A drone's hollow moulded beam needs a frame inside it where the landing gear is bolted on underneath. Sizes are in mm from the beam's centre.

- Beam inside: 94 to each side at mid-height, 93 at top and bottom; 95.4 up and down.
- Gear bar below: two M8 bolts from underneath, 60 to each side, through 6.5 of shell.
- Battery rails outside: M4 screws on both sides, 36 above and 36 below centre.
- Equipment deck: one piece, 140 wide, lowered in from above before the beam is closed. Its underside lies 72 below centre, with M4 screws 37 to each side.
- A landing pushes up with 3.5 kN under each side, 88 out.
- Dry inside, with some condensation. 200 a year.

The deck decides the shape. It comes down from above in one piece, so the frame is a U, open at the top and 156 wide inside. The closed beam completes the ring.

The landing load enters 88 out, almost in line with the uprights. Beside their M4 holes 15.4 x 8 mm is left, so 3.5 kN gives 28 MPa. Above 46 they narrow to about 7, since no screw sits higher.

The floor is 23 deep, which gives the M8 bolts a long thread. Plate 12 thick leaves 2 mm on each side of that thread.

The outline is flat, so a laser cuts it from 6061 plate. The edge holes are then drilled and tapped in a jig. The outline stays 0.2 clear of the beam's sides for adhesive.

The part in CadQuery (millimetres):

```python
"""Main bulkhead, drawn flat: x runs across the beam, y up from its centre and z along it.

The functions for the beam's shape take y along the beam and z up.
"""

import math
import cadquery as cq

SIDES = (-1, 1)
HULL_W = 97
HULL_H = 100
KNEE_Y, KNEE_H, END_Y, END_H = 668, 84, 762, 56
WALL = 3
DRAFT = 0.6
BOND = 0.2
GEAR_Y = 205
BULKHEAD_T = 12
BAY_X = 78
DECK_Z = -72
BAY_TOP = (86, 46)
RAIL_Z = (-36, 36)
BAR_BOLT_X = 60
DECK_SCREW_X = 37
LEAN = math.tan(math.radians(DRAFT))


def hull_h(y):
    """Half height of the beam: a crown, then a straight nose."""
    y = abs(y)
    if y <= KNEE_Y:
        return HULL_H - (HULL_H - KNEE_H) * (y / KNEE_Y) ** 2
    return KNEE_H - (KNEE_H - END_H) * (y - KNEE_Y) / (END_Y - KNEE_Y)


def hull_x(z):
    return HULL_W - LEAN * abs(z)


def symmetric(half):
    return [*half, *[(-x, y) for x, y in reversed(half)]]


def bulkhead_half(y):
    """Half height of a bulkhead, one bond line under the shell."""
    return hull_h(y + BULKHEAD_T / 2) - WALL - BOND / 2


def bulkhead_outline(height):
    edge = hull_x(height) - WALL - BOND
    return (
        cq.Workplane("XY")
        .polyline(symmetric([(edge, -height), (HULL_W - WALL - BOND, 0), (edge, height)]))
        .close()
        .extrude(BULKHEAD_T / 2, both=True)
        .edges("|Z and (>Y or <Y)")
        .fillet(4)
    )


def open_bulkhead(y):
    """A U-shaped frame, which the closed beam completes."""
    frame = bulkhead_outline(bulkhead_half(y))
    for half_x, z in ((BAY_X, DECK_Z), BAY_TOP):
        bay = (
            cq.Workplane("XY", origin=(0, z, 0))
            .box(2 * half_x, 3 * HULL_H, 2 * BULKHEAD_T, centered=(True, False, True))
            .edges("|Z")
            .fillet(7)
        )
        frame = frame.cut(bay)
    return frame


frame = open_bulkhead(GEAR_Y)

# Rail screws, through both sides
frame = frame.cut(
    cq.Workplane("YZ")
    .pushPoints([(z, 0) for z in RAIL_Z])
    .circle(4 / 2)
    .extrude(HULL_W, both=True)
)

# Bar bolts and deck screws, through the foot
for x, d in ((BAR_BOLT_X, 8), (DECK_SCREW_X, 4)):
    frame = frame.cut(
        cq.Workplane("XZ")
        .pushPoints([(s * x, 0) for s in SIDES])
        .circle(d / 2)
        .extrude(HULL_H)
    )

result = frame
```
